- Forms the right side of a robot's forearm. Datum: elbow axis; u along the forearm, v upward.
- Elbow: turns on a flanged bearing, 6 x 13 x 5 mm, flange 15 x 1.1 mm on the inner face.
- Wrist: holds a 5.98 mm pin at u 239.6, v -14.2.
- Three 5 mm spacer bars with M3 threads join it to the left side at (41, -4), (180, -4) and (210, 43.5).
- A sheet cover straddles the top edge at v 51, with M3 screws at u 63 and 153, v 47.
- A cable runs along the outside in clips with M3 screws at u 24, 117 and 210, v 37.
- The upper arm's plate passes 4.5 mm outside the inner face.
- Both sides together carry up to 1.9 N m of bending.
- Mass counts: the shoulder motor lifts it.
- Dry indoor use, 400 pieces yearly.

Since a motor lifts this plate all day, I remove what the load doesn't need. Two windows, 85 x 25 mm, leave a strip of 17.5 mm above and below. If this side alone took the 1.9 N m, the strips, 42.5 mm apart, would carry 45 N each, about 1 MPa.

3 mm 6061-T6 leaves 1.5 mm to the passing upper arm. Bar screws are countersunk to keep that gap clear. The plate is laser cut, and the seats are milled afterwards because a cut edge is too rough for a bearing.

The elbow seat is 12.99 mm, a light press, with its lead-in on the inner face where the bearing's flange stops. The wrist hole is 6.00 mm and slides over the pin, so this side can go on last. Cover and clip screws have threads in the plate itself.

The model, in CadQuery:

```python
"""Right forearm plate."""

import math
import cadquery as cq


def polar(r, angle):
    return (r * math.cos(math.radians(angle)), r * math.sin(math.radians(angle)))


def handed(points):
    """A right-hand plate is drawn from its own outer side, so its second coordinate runs the other way."""
    return [(p[0], -p[1], *p[2:]) for p in points]


CLEAR = {3: 3.4, 4: 4.5, 5: 5.5}
SINK = {3: 6.8, 4: 9.0, 5: 11.2}  # ISO 10642 heads
lead_in = 0.3
tight = 0.01  # a bearing's interference in its seat, N7
fore_length = 240
fore_rise = 3.4  # the forearm's edges rise by this over its pivot line
pin_d = 6
pivot_od = 13
pivot_seat = pivot_od - tight
plate_t = 3
window_w = 25
fore_under, fore_top = -9, 51
wrist_at = polar(fore_length, -fore_rise)
fore_edge = [(0, 0, 16), (24, fore_under - 20, -20), (200, fore_under - 15, -15), (*wrist_at, 15), (217, fore_top - 5, 5), (4, fore_top - 3, 3), (-5, 43, -5)]
fore_windows = [(70.5, 21, 85), (170, 21, 85)]
fore_standoffs = [(41, -4), (180, -4), (210, 43.5)]
fore_cover_screws = [(63, 47), (153, 47)]
fore_clips = [(24, 37, 25), (117, 37, 25), (210, 37, 0)]


def belt(circles):
    """The outline that runs anticlockwise round circles (x, y, r); a negative r is a hollow."""
    lines = []
    for (x0, y0, r0), (x1, y1, r1) in zip(circles, circles[1:] + circles[:1]):
        out = math.degrees(math.atan2(y1 - y0, x1 - x0) - math.acos((r0 - r1) / math.hypot(x1 - x0, y1 - y0)))
        (dx0, dy0), (dx1, dy1) = polar(r0, out), polar(r1, out)
        lines.append(((x0 + dx0, y0 + dy0), (x1 + dx1, y1 + dy1)))
    outline = cq.Workplane("XY").moveTo(*lines[0][0])
    for (_, end), (following, _) in zip(lines, lines[1:] + lines[:1]):
        outline = outline.lineTo(*end).tangentArcPoint(following, relative=False)
    return outline.close()


plate = belt(handed(fore_edge)[::-1]).extrude(plate_t)

for s, t, length in handed(fore_windows):
    plate = plate.cut(cq.Workplane("XY").center(s, t).slot2D(length, window_w).extrude(plate_t))

# the outer face is up
plate = (
    plate.faces(">Z").workplane(origin=(0, 0, 0))
    .pushPoints(handed(fore_standoffs))
    .cskHole(CLEAR[3], SINK[3], 90)
)
plate = (
    plate.faces(">Z").workplane(origin=(0, 0, 0))
    .pushPoints([p[:2] for p in handed(fore_cover_screws + fore_clips)])
    .hole(3)
)

# seats, with their lead-ins on the inner face; seen from below, y runs the other way
plate = (
    plate.faces("<Z").workplane(origin=(0, 0, 0))
    .pushPoints([(0, 0)])
    .cskHole(pivot_seat, pivot_seat + 2 * lead_in, 90)
)
plate = (
    plate.faces("<Z").workplane(origin=(0, 0, 0))
    .pushPoints([wrist_at])
    .cskHole(pin_d, pin_d + 2 * lead_in, 90)
)

result = plate
```
